Three of these join the steel beam of a tool magazine to the flat frame of a grinder, and 120 are needed a year. Each sits on the beam's back and must reach past 5 mm of cabinet sheet and the 8 mm high screw heads on it, through a window 54 mm wide and 124 mm high; from the grinder's side come two M8 bolts, 40 mm above and below the centre, and, for the two outer ones, an 8 mm locating pin at the centre. Each carries up to 1.7 kN downward and 450 N m of tipping, and the three faces must lie in one plane.

Sheet and screw heads together stand 13 mm off the beam, so the pad is 15 mm thick and leaves 2 mm of air. At 40 × 110 mm it clears the window by 7 mm all round.

Tipping pulls on the upper bolt about the pad's lower edge: 450 N m / 0.095 m = 4.7 kN, well within what an M8 carries. The bolts thread straight into the pad, with 15 mm of engagement, nearly two diameters.

Mild steel flat bar, sawn to length, welds to the beam without fuss. Welding pulls the pads out of line, so they are faced, tapped and reamed only afterwards, all three together. The 8 mm pin hole, which stays empty in the middle pad, goes right through and has a 0.5 mm lead-in, which helps when a heavy beam is being offered up to its pins.

The model, in build123d:

```python
"""Mounting pad."""

import math
from functools import cache
from build123d import *

LEAD_IN = 0.5  # chamfer on seats and spigots
DRILL_POINT = 140
PAD_W = 40
PAD_H = 110
PAD_T = 15
PAD_HOLES, PAD_DOWEL_D = [(0, -40), (0, 40)], 8  # six M8 from behind; a round pin in the first pad and a diamond pin in the last


def spun(points):
    """A solid of revolution about Z from (radius, z) corners."""
    return Solid.revolve(Face(Wire.make_polygon([(r, 0, z) for r, z in points])), 360, Axis.Z)


def point_of(d):
    return d / 2 / math.tan(math.radians(DRILL_POINT / 2))


class Bore(BasePartObject):
    """A plain hole toward -Z, with or without a lead-in and a drill's point."""

    def __init__(self, d, depth, lead_in=0, point=False):
        mouth = [(d / 2 + lead_in, 0), (d / 2, -lead_in)] if lead_in else [(d / 2, 0)]
        super().__init__(spun([(0, 0), *mouth, (d / 2, -depth), (0, -depth - point * point_of(d))]), mode=Mode.SUBTRACT)


def holes(points, d):
    """Round holes in the open sketch."""
    with Locations(*points):
        Circle(d / 2, mode=Mode.SUBTRACT)


@cache
def make_mounting_pad():
    """Its face on XY meets the grinder's frame."""
    with BuildPart() as pad:
        with BuildSketch():
            Rectangle(PAD_W, PAD_H)
            holes(PAD_HOLES, 8)
        extrude(amount=-PAD_T)
        Bore(PAD_DOWEL_D, PAD_T, LEAD_IN)
    return pad.part


result = make_mounting_pad()
```
